Design the sheet for a servo motor's stator stack, 125 mm long. We build 3,000 stacks a year, so expect over a million sheets.

All sizes are from the motor axis. The stack is shrunk into an aluminium bore of 85.00 mm that reaches 100 °C, and a band of epoxy bonds it there. Two 4 mm dowels from that housing reach in to a radius of 40.6 mm at 270° and must clock the stack; peak torque is 18 N m. Inside turns a six-pole rotor, 46.7 mm across, at up to 6,000 rpm, with about 0.8 T in the gap. The winding is nine coils of 17 turns of 1.4 mm wire in 18 slots, one coil side to a slot, the first slot at 0°. Each slot also holds a 0.25 mm liner and a 0.5 mm wedge. The sheets will be joined into a stack before winding.

Six poles at 6,000 rpm make 300 Hz, so iron loss sets the sheet: 0.35 mm M270-35A, 357 to a stack. At a million a year it is stamped in a progressive die.

The outside is 85.1 mm, 0.1 over the housing's bore, because the warm aluminium grows away from the steel. The 48 mm bore leaves 0.65 mm to the rotor. Teeth are 4.2 mm wide with parallel flanks; each gathers 8.4 mm of gap, so 0.8 T becomes 1.6 T in the tooth. Behind the slots 5.5 mm of yoke carries half a pole at much the same level. Slot mouths of 2.4 mm let the 1.4 mm wire through.

The dowel notch is 4.04 wide and 2 deep. It and three weld grooves of R1.5 lie behind teeth, where they narrow the flux path least.

The part in CadQuery (millimetres):

```python
"""Stator lamination."""

import math
import cadquery as cq

PIN_D = 4
PIN_TURN = 270
LAMINATION_T = 0.35
STATOR_D, STATOR_BORE, STATOR_SHRINK = 85, 48, 0.1  # tight up to a body of 123 C; beyond that the bond and the dowels hold it
NOTCH_W, NOTCH_DEPTH, NOTCH_R = PIN_D + 0.04, 2, 0.3  # epoxy fills the play
SLOTS, TOOTH_W, SLOT_FROM, SLOT_TO, SLOT_R, SLOT_MOUTH, TIP_TO = 18, 4.2, 25.6, 37, 2, 2.4, 24.8
SEAMS, SEAM_R = 3, 1.5  # grooves for the welds that hold the stack


def slot_side(x):
    """Half the width of a slot between parallel teeth, at x from the axis."""
    half = math.pi / SLOTS
    return x * math.tan(half) - TOOTH_W / 2 / math.cos(half)


def slot_outline():
    """One slot along +x, from inside the bore: mouth, tooth tips, flanks, floor."""
    half = [(STATOR_BORE / 2 - 1, SLOT_MOUTH / 2), (TIP_TO, SLOT_MOUTH / 2), (SLOT_FROM, slot_side(SLOT_FROM)), (SLOT_TO, slot_side(SLOT_TO))]
    return [(x, -y) for x, y in half] + half[::-1]


slot = (
    cq.Workplane("XY")
    .polyline(slot_outline())
    .close()
    .extrude(LAMINATION_T)
    .edges("|Z")
    .edges(">>X[1] or >>X[2]")
    .fillet(0.3)
    .edges("|Z and >X")
    .fillet(SLOT_R)
)

seams = (
    cq.Workplane("XY")
    .polarArray(STATOR_D / 2, 180 / SLOTS, 360, SEAMS)
    .circle(SEAM_R)
    .extrude(LAMINATION_T)
)

notch = (
    cq.Workplane("XY")
    .center(STATOR_D / 2, 0)
    .rect(2 * NOTCH_DEPTH, NOTCH_W)
    .extrude(LAMINATION_T)
    .edges("|Z")
    .fillet(NOTCH_R)
    .rotate((0, 0, 0), (0, 0, 1), PIN_TURN)
)

lamination = (
    cq.Workplane("XY")
    .circle((STATOR_D + STATOR_SHRINK) / 2)
    .circle(STATOR_BORE / 2)
    .extrude(LAMINATION_T)
)
for k in range(SLOTS):
    lamination = lamination.cut(slot.rotate((0, 0, 0), (0, 0, 1), k * 360 / SLOTS))
lamination = lamination.cut(seams).cut(notch)

result = lamination
```
